- Where a cable conduit leaves a robot's column through a sheet-metal cover, this part holds the conduit's rubber end cuff.
- Cover: flat 2 mm steel sheet, painted, with a 62 mm hole. The hole's centre is the datum.
- Cuff: 90.6 mm outside, 79 mm bore, 40 mm long, concentric with the hole, one end against the sheet. It is pushed in by hand and must stay put.
- Nearest obstacles: M6 cap screws with 10 mm heads, 60 mm from the centre.
- Load: the conduit's weight and shaking only; both its ends ride on the same column.
- Indoors, dust and oil mist. 400 a year.

All that is needed is a round wall that squeezes the cuff, so the part is a ring sawn from 101.6 x 8 mm steel tube, turned to size inside and out, and deburred. Its 90 mm bore presses the rubber by 0.6 mm on the diameter, which holds it without a clip. Tube as delivered may be 1 mm off on its diameter and could lose that grip, so the bore is turned to within 0.1 mm.

Ten millimetres of length grip the end of the cuff; the rest stands free and can give with the conduit. The sheet's smaller hole forms the stop behind it. The outside is 100 mm, so 5 mm remain to the nearest screw heads.

The ring is S235 like the cover, to which it is welded. The 5 mm wall keeps the weld away from the bore. Both are painted together, so the joint is covered too.

The model, in CadQuery:

```python
"""Cover collar."""

import cadquery as cq

COVER_COLLAR = (90, 100, 10)


def make_ring(bore, outside, width):
    """A plain ring about z, with one end at z = 0."""
    return cq.Workplane("XY").circle(outside / 2).circle(bore / 2).extrude(width)


result = make_ring(*COVER_COLLAR)
```
